Needed: the piece that keeps a turning plate from lifting off its pin, on a hospital machine whose load hangs far to one side.

- The pin is steel, 21.94 mm in diameter, with a flat end that may be drilled and tapped. It doesn't turn.
- Around it turns a bronze flange, 34 mm across, whose top lies 0.1 mm below the pin's end.
- The tilting load presses the flange upward with about 1.5 kN on one side.
- The plate turns by hand through 30°, and its drag must never loosen the part.
- Up to 25 mm above the pin's end is free.
- The place is open to splashes of disinfectant.
- Quantity: 150 a year.

A disc on the pin's end does the job if it can't unscrew. One central screw could be turned loose by the flange's drag. Three M5 screws on a 13 mm circle can't, because the disc can't rotate about any of them. The circle just fits: the 8.5 mm heads clear each other by 2.8 mm, and the holes stay within the pin.

The disc is 34 mm across, to cover the whole flange. It overhangs the pin by 6 mm. With 1.5 kN at the rim and half the pin's edge, 34 mm, resisting, a thickness of 6 mm bends at 6 × 9,000 / (34 × 36) = 44 MPa, so it stays flat.

It is laser-cut from stainless plate, which needs no coating that could wear off on the running face. The three 5.5 mm holes are drilled in a jig and the edges tumbled.

The model, in CadQuery:

```python
"""Swivel cap."""

import cadquery as cq

SWIVEL_THICK = 6
SWIVEL_CAP = 34
CAP_CIRCLE = 13
CLEAR = {2: 2.4, 3: 3.4, 4: 4.5, 5: 5.5, 6: 6.6, 8: 9, 10: 11}

result = (
    cq.Workplane("XY")
    .circle(SWIVEL_CAP / 2)
    .polarArray(CAP_CIRCLE / 2, 90, 360, 3)
    .circle(CLEAR[5] / 2)
    .extrude(SWIVEL_THICK)
)
```
